This part holds a below-elbow prosthesis on the stump. Datum: centre of the housing's rear face; x toward the elbow, y to the little finger, z up; mm.

- Housing: recess 16.3 across; M3 inserts at y, z = (0, 18), (±14, −8).
- Stump: axis falls 4° toward the elbow. End at x 13 on a 3 mm pad; 56 across in a 3 mm liner to x 38; oval 63 x 80 from x 72, long way leaning 55° to the thumb. Girth varies 225 to 240.
- A 25 mm band tightens round it at x 88.
- Three electrodes (stems 5) under the band, opposite the oval's thumb-side end: two 16 apart along the arm, the third 12 beside them.
- Amplifier 24 x 27 lies flat at x 18, z −38, under a screwed cover; its lead enters the housing at y 7, z −18.
- Leaning: 19 N m at the datum, 330 N on the oval's top.
- Sweat. 40 a year, each to measure.

The stump changes girth, yet a lean presses the loop with 330 N, so the part must be stiff and still adjustable. A cup with a 62 mm bore takes the lined stump end, and a loop of 63 by 80 mm inside takes the forearm. An 8 mm split and a side window free part of the loop as a tongue for the band to draw in.

Each one is made to measure, so it is printed in PETG, upright on its 16 mm pilot with solid walls. The pilot is only 1.6 mm proud, so the face round it needs support, as do the rib's front end and the tongue's front edge, which start in the air. The wall grows from about 2.4 mm near the cup's floor to 3 mm at its open end, and is 4.5 mm at the loop. The outside widens 5 mm ahead of the bore, which thickens the wall round the window. The rear edge flares by 1.2 mm.

Three countersunk screws are sunk into the 10 mm floor and bear on 5 mm of it. The electrodes sit on a level seat, sunk 1.5 mm. A rib under it holds the well for their lead tags, and a closed 4 mm duct takes the leads to the amplifier's pod. The duct falls 7.5 mm on its way there, and more when the hand hangs, so sweat in the well would run to the amplifier. Once the leads are through, the duct must be sealed round them with silicone; the well's screwed cover has a 2 mm hole to drain it.

CAD program (build123d, mm):

```python
"""Cuff. The origin is the wrist's centre, 151 ahead of the brief's datum, and x runs to the fingertips: the brief's x is -151 - x. Its y and z are the same."""

import math
from build123d import *

SEAM = 0.2  # gap round covers
SLIP = 0.3  # play across pockets and spigots
LEAD_IN = 0.5
TAP_PILOT = 1.9
SUNK_HEAD = 6.7
INSERT_HOLE = 6
LID_SCREW = 2.5
FRAME_CLEAR = 3.4
TUBE_END = -100
HOUSING_END = -151
BARREL = [(-95, 25.1), (TUBE_END, 26.5), (-106, 28), (-120, 30), (HOUSING_END, 32.2), (-156, 32.5)]  # the housing's outside: x, radius; the cuff starts with its radius at HOUSING_END
CUFF_SCREWS, CUFF_PILOT, CUFF_GRIP = [(0, 18), (-14, -8), (14, -8)], (16, 1.6), 5  # y, z; diameter, length; the floor under their heads
CUFF_TILT, CUFF_TWIST = 4, 55  # the axis falls toward the elbow; the loop's long way is turned toward the thumb's side, as a forearm's is with the palm down
CUP_END, CUP_D, CUP_BORE, CUP_FLOOR, CUP_CORNER = 38, 68, 62, 10, 4
LOOP_START, LOOP_END, LOOP_R, LOOP_FLAT = 72, 110, 36, 17  # two half rounds with flats between them: 232 round inside, for a forearm of 225 to 240; each wearer's is made to measure
LOOP_WALL, SWELL, FLARE = 4.5, 5, 1.2  # the outside widens SWELL ahead of the bore, which thickens the wall round the window; the flare of the rear edge
WINDOW = [(LOOP_START, 44, 1), (52, 58, 14), (44, 90, 12), (58, 122, 12), (59, 150, 7), (LOOP_START, 150, 7)]  # its corners: length, angle about the axis, blend
SPLIT_TURN, SPLIT_GAP = -48, 8  # the split in the loop's top, under the band
BAND_AT = 88
POD_X = (-184, HOUSING_END - SEAM)
POD_W = 44
POD_Z = (-45.5, -37.5)
POD_R = 4
SENSOR_Z = POD_Z[1] - 0.8
SENSOR_X = -169
SENSOR_SCREWS = [(SENSOR_X - 8.5, -10), (SENSOR_X + 8.5, -10)]
POD_SCREWS = [(SENSOR_X, -17.4), (SENSOR_X, 17.4)]
SENSOR_WAY, SENSOR_SLOT = [(x, 7, z) for x, z in ((-155.3, -39), (-155.3, -27), (-149.5, -15), (-143, -15))], (7, 4.4)
SEAT_SINK = 1.5  # the electrodes' seat lies level in the loop's floor, under the band and across from the split
ELECTRODES = {(-8, 6): 0, (8, 6): 0, (0, -6): 90}  # the pair along the muscle, and the reference; place on the seat: the turn of its tag
STEM_D = 5
STEM_L = 6.6
CUSHION, CUSHION_SQUEEZE = (27, 24, 4), 1  # closed-cell foam: the electrodes' spring and seal
RIB_X = (-20, 22)
RIB_Y = (-14, 14)
RIB_Z = -9.6
WELL_X = (-13, 19)
WELL_Y = (0.5, 11.5)
WELL_W = 9
RIB_SCREWS = [(-15.5, -7), (15.5, -7)]  # their heads keep the band in its place
DUCT, DUCT_D, DUCT_WALL = ((17, 6, -5.8), (-179, 16.5, -34.6)), 4, 2  # from the well (seat) to the pod (arm); the leads are fed up it, and then soldered
LOW = (Align.CENTER, Align.CENTER, Align.MIN)


def rod(a, b, d):
    """A cylinder from point a to point b."""
    way = Vector(b) - Vector(a)
    return Solid.make_cylinder(d / 2, way.length, Plane(a, z_dir=way))


def posts(places, z0, z1, d):
    """Upright cylinders between two heights."""
    return [rod((x, y, z0), (x, y, z1), d) for x, y in places]


def slab(x, y, z):
    """A box between these limits."""
    return Solid.make_box(x[1] - x[0], y[1] - y[0], z[1] - z[0], Plane((x[0], y[0], z[0])))


def round_arm(x, r, angle):
    """A point at this radius and angle about the arm's axis."""
    return (x, r * math.cos(math.radians(angle)), r * math.sin(math.radians(angle)))


def countersink(at, way, depth, sunk=3):
    """The room for an M3 countersunk screw whose head lies at this point, so far under the surface."""
    plane = Plane(at, z_dir=way)
    cone = Solid.make_cone(SUNK_HEAD / 2 + 0.1, FRAME_CLEAR / 2, (SUNK_HEAD + 0.2 - FRAME_CLEAR) / 2, plane)
    return [cone, Solid.make_cylinder(FRAME_CLEAR / 2, depth, plane), Solid.make_cylinder(SUNK_HEAD / 2 + 0.1, sunk, plane.reverse())]


def rounded(plane, corners):
    """A polygon of corners (u, v, setback), each blended from that far along its sides."""
    points = [Vector(u, v) for u, v, _ in corners]
    blends = []
    for k, p in enumerate(points):
        back, ahead = (side * min(corners[k][2] / side.length, 0.47) for side in (points[k - 1] - p, points[(k + 1) % len(points)] - p))
        blends.append((p + back, p, p + ahead))
    edges = []
    for k, blend in enumerate(blends):
        edges += [Edge.make_bezier(*blend), Edge.make_line(blend[2], blends[(k + 1) % len(blends)][0])]
    return plane * Wire(edges)


def sensor_way():
    """From the sensor's pod into the housing."""
    with BuildPart() as way:
        with BuildLine() as path:
            FilletPolyline(*SENSOR_WAY, radius=SENSOR_SLOT[1])
        with BuildSketch(Plane(SENSOR_WAY[0])):
            SlotOverall(*SENSOR_SLOT, rotation=90)
        sweep(path=path.line)
    return way.part


SOCKET = Pos(HOUSING_END, 0, 0) * Rot(0, -CUFF_TILT, 0) * Rot(CUFF_TWIST, 0, 0)  # x along the stump, z the loop's long way
CROWN = SOCKET * Pos(0, 0, LOOP_FLAT / 2) * Rot(SPLIT_TURN, 0, 0)  # on the axis of the loop's upper round, z through the split
LOOP_FLOOR = LOOP_WALL - LOOP_R - LOOP_FLAT / 2
SEAT = SOCKET * Pos(-BAND_AT, 0, LOOP_FLOOR - SEAT_SINK)
DOME_Z = CUSHION[2] - CUSHION_SQUEEZE  # an electrode's underside; it gives 1.5 more under the limb
TAG_Z = DOME_Z - STEM_L  # the well's ceiling, against which the cushion draws the tags
DUCT_ENDS = ((SEAT * Pos(DUCT[0])).position, Vector(DUCT[1]))
CUFF_SEAT = HOUSING_END - CUFF_GRIP
CUFF_OUTSIDE, CUFF_INSIDE = (dict(BARREL)[HOUSING_END], CUP_D / 2, LOOP_R, SWELL), (CUP_BORE / 2, CUP_BORE / 2, LOOP_R - LOOP_WALL, 0)  # radii at housing, cup and loop; how early it widens


def cuff_section(back, shape):
    """Two arcs and two sides: round at the cup, and growing smoothly into the loop's shape."""
    front, cup, loop, ahead = shape
    t = min(max((back + ahead - CUP_END) / (LOOP_START - CUP_END), 0), 1)
    grown, taper = t * t * (3 - 2 * t), max(1 - back / (CUP_END - ahead), 0) ** 2
    r, side = cup + (loop - cup) * grown + (front - cup) * taper, 15 * (1 - grown)
    arcs = [Edge.make_three_point_arc(*(Vector(0, 0, way * grown * LOOP_FLAT / 2) + round_arm(-back, way * r, a) for a in (side, 90, 180 - side))) for way in (1, -1)]
    sides = [Edge.make_spline([a @ 1, b @ 0], tangents=[a % 1, b % 0]) if grown else Edge.make_tangent_arc(a @ 1, a % 1, b @ 0) for a, b in (arcs, arcs[::-1])]
    edges = [arcs[0], sides[0], arcs[1], sides[1]]
    return (SOCKET if back else Pos(HOUSING_END, 0, 0) * Rot(CUFF_TWIST, 0, 0)) * Wire(edges)


def cuff_run(start, end, count, shape):
    return Solid.make_loft([cuff_section(start + (end - start) * k / (count - 1), shape) for k in range(count)])


def cuff_room():
    """The cup's bore, which widens into the loop's, and flares at the loop's rear edge."""
    with BuildPart() as room:
        with Locations(SOCKET * Pos(-CUP_FLOOR, 0, 0) * Rot(0, -90, 0)):
            Cylinder(CUP_BORE / 2, CUP_END - CUP_FLOOR, align=LOW)
        fillet(room.edges().filter_by(GeomType.CIRCLE).sort_by(Axis.X)[-1], CUP_CORNER)
    flare = Solid.make_loft([cuff_section(LOOP_END - 2, CUFF_INSIDE), cuff_section(LOOP_END + 2, [r + 2 * FLARE for r in CUFF_INSIDE])])
    return [room.part, cuff_run(CUP_END, LOOP_START, 8, CUFF_INSIDE), cuff_run(LOOP_START, LOOP_END - 2, 2, CUFF_INSIDE), flare]


def cuff_window():
    """A fan from the axis, so that its edges stand square to the wall."""
    middle = (WINDOW[0][1] + WINDOW[-1][1]) / 2
    outlines = []
    for reach in (10, 50):
        corners = [(-back, reach * math.tan(math.radians(middle - angle)), blend) for back, angle, blend in WINDOW]
        outlines.append(SOCKET * Rot(middle - 90, 0, 0) * rounded(Plane.XY.offset(reach), corners))
    return Solid.make_loft(outlines)


def rib_outline():
    with BuildSketch() as outline:
        with Locations((sum(RIB_X) / 2, sum(RIB_Y) / 2)):
            RectangleRounded(RIB_X[1] - RIB_X[0], RIB_Y[1] - RIB_Y[0], POD_R)
    return outline.sketch


def duct_ridge():
    """The ridge that holds the duct, from the rib to the pod."""
    way, inward = DUCT_ENDS[1] - DUCT_ENDS[0], Vector(0, -DUCT_ENDS[0].Y, -DUCT_ENDS[0].Z)
    with BuildPart() as ridge:
        with BuildSketch(Plane(DUCT_ENDS[0], x_dir=way.cross(inward).cross(way), z_dir=way)):
            SlotCenterPoint((DUCT_D, 0), (0, 0), DUCT_D + 2 * DUCT_WALL)
        extrude(amount=way.length)
        add([slab((POD_X[0] - SEAM, 0), (-40, 40), (-60, POD_Z[1])), SEAT * slab((RIB_X[0], RIB_X[1] + SEAM), (-40, 40), (-60, RIB_Z))], mode=Mode.SUBTRACT)
    return ridge.part


with BuildPart() as cuff:
    add([cuff_run(*run, CUFF_OUTSIDE) for run in ((0, CUP_END - SWELL, 5), (CUP_END - SWELL, LOOP_START - SWELL, 8), (LOOP_START - SWELL, LOOP_END, 2))])
    # The sensor's pod, the rib under the electrodes and the duct between them; then the bore
    with BuildSketch(Plane.XY.offset(POD_Z[1])):
        with Locations((sum(POD_X) / 2, 0)):
            RectangleRounded(POD_X[1] - POD_X[0], POD_W, POD_R)
    extrude(amount=15)
    extrude(SEAT * Pos(0, 0, RIB_Z) * rib_outline(), amount=3 * LOOP_WALL - RIB_Z)
    add(duct_ridge())
    for room in cuff_room():
        add(room, mode=Mode.SUBTRACT)
    # The side gap between cup and loop, and the split: they free the loop's near side as a tongue, which the band draws in
    add(cuff_window(), mode=Mode.SUBTRACT)
    add(CROWN * slab((-LOOP_END - 2, 4 - LOOP_START), (-SPLIT_GAP / 2, SPLIT_GAP / 2), (0, 50)), mode=Mode.SUBTRACT)
    # Pilot and screws to the housing; then the sensor board's bosses, the cover's inserts and the leads' ways
    add(rod((HOUSING_END, 0, 0), (HOUSING_END + CUFF_PILOT[1], 0, 0), CUFF_PILOT[0]))
    chamfer(cuff.faces().filter_by(Axis.X).sort_by(Axis.X)[-1].edges(), LEAD_IN)
    for y, z in CUFF_SCREWS:
        add(countersink((CUFF_SEAT + 0.1, y, z), (1, 0, 0), CUFF_GRIP, CUP_FLOOR), mode=Mode.SUBTRACT)
    add(posts(SENSOR_SCREWS, SENSOR_Z, POD_Z[1], 5))
    add(posts(SENSOR_SCREWS, SENSOR_Z, SENSOR_Z + 5.6, TAP_PILOT) + posts(POD_SCREWS, POD_Z[1], POD_Z[1] + INSERT_HOLE, LID_SCREW + 1), mode=Mode.SUBTRACT)
    mouth = DUCT_ENDS[1]
    add([sensor_way(), rod(*DUCT_ENDS, DUCT_D), *posts([(mouth.X, mouth.Y)], POD_Z[1], mouth.Z + DUCT_D / 2 + SLIP, DUCT_D + 2 * SLIP)], mode=Mode.SUBTRACT)
    # The cushion's seat, the well for the electrodes' tags, the bores that their stems slide in, and the screws of the well's cover
    with BuildSketch(Plane(SEAT)):
        RectangleRounded(CUSHION[0] + 2 * SLIP, CUSHION[1] + 2 * SLIP, 3)
    extrude(amount=2 * LOOP_WALL, mode=Mode.SUBTRACT)
    with BuildSketch(Plane(SEAT * Pos(0, 0, RIB_Z))):
        with Locations((sum(WELL_X) / 2, sum(WELL_Y) / 2)):
            RectangleRounded(WELL_X[1] - WELL_X[0], WELL_Y[1] - WELL_Y[0], 3)
        x, y = list(ELECTRODES)[-1]
        SlotCenterPoint((x, y + WELL_W / 2), (x, y), WELL_W)
    extrude(amount=TAG_Z - RIB_Z, mode=Mode.SUBTRACT)
    add([SEAT * hole for hole in posts(ELECTRODES, TAG_Z, 0, STEM_D + SLIP) + posts(RIB_SCREWS, RIB_Z, RIB_Z + 5.6, TAP_PILOT)], mode=Mode.SUBTRACT)

result = cuff.part
```
